Please design the piece on which our 55 kg drive hangs. Two are fixed to the cabinet's mounting plate first, each by one M10 bolt in a tapped hole. A fitter with a hoist then brings the drive up from the front. Its case hides both pieces from him.

The drive's back is 4.5 mm thick at these points. Measured from the bolt's axis with the drive hung, it has a 36 mm eye centred 22 mm below. From the eye a slot 16.5 mm wide leads up to a round end, which rests on your part. The eye must pass over the part and the bolt's head, and the drive then drops 22 mm.

The tight bolt must not clamp the drive's back, yet the drive may not come off forward. Each piece carries 55 × 9.81 / 2 = 270 N, while pumps shake the cabinet at 10 to 55 Hz. The air is dry and reaches 50 °C. Quantity: 4,000 a year.

A round, headed collar suits a slot with a round end, and it works at any angle on its bolt. It is turned, drilled and parted from free-cutting steel bar in one set-up, then zinc-plated.

The neck is 16 mm across for the 16.5 mm slot. It is 4.8 mm long against 4.5 mm of steel, so the bolt clamps the collar to the plate and the drive still slides down freely. The pressure on the neck is 270 / (16 × 4.5) = 3.7 N/mm², which is very little for steel.

The 26 mm head overlaps the slot by 4.75 mm on each side and keeps the drive from coming forward. It also leaves 5 mm all round in the 36 mm eye, since the fitter works blind. A 1.5 mm chamfer on its front helps the eye to find it. Under the rim a ramp rises 1.2 mm, so a back that hangs slightly off the plate is drawn in as it drops.

The bore is 10.5 mm for the M10 bolt.

The model, in build123d:

```python
"""Hanger collar."""

from functools import cache
from build123d import *

SHEET = 1.5
BRACKET_T = 3
HANGER_BORE, HANGER_NECK, HANGER_HEAD = 10.5, (16, SHEET + BRACKET_T + 0.3), (26, 5)  # across and long
HANGER_RAMP, HANGER_CHAMFER = (2, 1.2), 1.5  # under the head, a ramp draws the bracket to the wall; the chamfer finds the eye


@cache
def make_hanger_collar():
    inside, neck, rim = HANGER_BORE / 2, HANGER_NECK[0] / 2, HANGER_HEAD[0] / 2
    shoulder, face = HANGER_NECK[1], HANGER_NECK[1] + HANGER_HEAD[1]
    with BuildPart() as collar:
        with BuildSketch(Plane.XZ):
            Polygon((inside, 0), (neck, 0), (neck, shoulder), (rim - HANGER_RAMP[0], shoulder), (rim, shoulder + HANGER_RAMP[1]),
                    (rim, face - HANGER_CHAMFER), (rim - HANGER_CHAMFER, face), (inside, face), align=None)
        revolve(axis=Axis.Z)
    return collar.part


result = make_hanger_collar()
```
